Needed: a foot that fixes an upright steel tube to a robot's load deck.

- The tube is 28 mm in diameter, passes down through the foot into the deck and is welded to the foot.
- One M8 thread in the deck holds the foot down, 28 mm from the tube's axis, toward the robot's centre line. The screw goes in from above.
- A 3 mm rubber mat lies round the foot. Goods slide over this area, so no screw head may stand up.
- When someone leans on the screen that the tubes carry, each tube tips with up to 47 N m, at right angles to the line from tube to screw.
- The robot has two such tubes, mirrored about its centre line. One part should serve both.

Make 400 a year. The foot is coated with the frame that it belongs to.

Tube and screw are 28 mm apart, so the shortest foot is a slot-shaped plate round the two centres. I make it 40 mm wide, which leaves about 6 mm of steel round the tube for the weld.

Tipping tries to lift the foot about its long edge, 20 mm from the screw. The screw then pulls 47 N m / 0.02 m = 2,350 N, which is little for M8. The strip between tube and screw is twisted by the same 47 N m. At 40 x 8 mm it sees about 63 MPa in shear, well within S235.

The 8 mm plate also takes the M8 countersink, about 4.5 mm deep, so the head lies flush. The tube's hole is 28.3 mm, a close fit for welding. The foot is symmetric about the line through its two holes, so turning it half round suits the other tube. It is laser-cut, then countersunk.

The part in CadQuery (millimetres):

```python
"""Post foot."""

import cadquery as cq

CLEAR = {3: 3.4, 4: 4.5, 5: 5.5, 6: 6.6, 8: 9, 10: 11}  # clearance holes, ISO 273
SINK = 2.24  # countersunk head over its thread, ISO 10642
PAD = 8
POST_Y = 82
POST_D = 28
FOOT_W, FOOT_SCREW_Y = 40, 54


def countersinks(part, points, z, thread):
    """Holes for countersunk screws, downward from height z in the part."""
    return (
        part.faces(">Z")
        .workplane(origin=(0, 0, z))
        .pushPoints(points)
        .cskHole(CLEAR[thread], SINK * thread, 90)
    )


reach = POST_Y - FOOT_SCREW_Y
foot = (
    cq.Workplane("XY")
    .moveTo(0, -reach / 2)
    .slot2D(reach + FOOT_W, FOOT_W, 90)
    .moveTo(0, 0)
    .circle((POST_D + 0.3) / 2)
    .extrude(PAD)
)
foot = countersinks(foot, [(0, -reach)], PAD, 8)

result = foot
```
